- Two of these links, side by side, push a breaker's contact shaft closed when its toggle snaps straight.
- Datum: the axis of the pin at the shaft's end of the link. This pin has a 4.5 mm end, 2 mm long behind a shoulder, which is riveted over the link.
- Knee: an 8 mm hardened pin, 33 mm from the datum. It turns in the link, by nearly 60 degrees against the toggle's other links at each closing.
- Room along the knee pin: 2.3 mm, between a neighbouring link and a retaining ring.
- Load: the contacts ask 20 N·m of the shaft on a 37 mm lever, which is 540 N in compression for the pair, held for as long as the breaker is on.
- 8,000 cycles, greased, indoors.
- At two in each breaker, 12,000 a year.

Each link carries 270 N in compression between two pins, so a flat strap does the job. I blank it from 2 mm 16MnCr5, which leaves 0.3 mm of play in the 2.3 mm beside the retaining ring.

Strength decides little here. A 14 x 2 mm strap carries the load at 270 / 28 = 10 MPa, and with 33 mm between pins it is far from buckling. Wear at the knee matters more, so the link is case-hardened. The pressure there is 270 / (8 x 2) = 17 MPa.

The 14 mm width comes from the knee's hole. At 8.1 mm it leaves 2.95 mm on each side, more than the sheet's thickness, so it can be punched cleanly. The other hole is 4.5 mm, to fit the pin's riveted end.

The ends are rounded almost to half circles, since they swing close beside other parts. Overall the link is 48 mm long.

CAD program (CadQuery, mm):

```python
"""Lower link."""

import cadquery as cq

LINK_T = 2
PIN_HOLE = 8.1
LINK_PIN_END = 4.5
LOWER_LINK = 33
LINK_HALF = 7

length = LOWER_LINK

strap = (
    cq.Workplane("XY")
    .moveTo((length + 8 - LINK_HALF) / 2, 0)
    .rect(length + 8 + LINK_HALF, 2 * LINK_HALF)
    .extrude(LINK_T)
    .edges("|Z")
    .fillet(6.9)
    .faces(">Z")
    .workplane(origin=(0, 0, LINK_T))
    .pushPoints([(0, 0)])
    .hole(LINK_PIN_END)
    .pushPoints([(length, 0)])
    .hole(PIN_HOLE)
)

result = strap
```
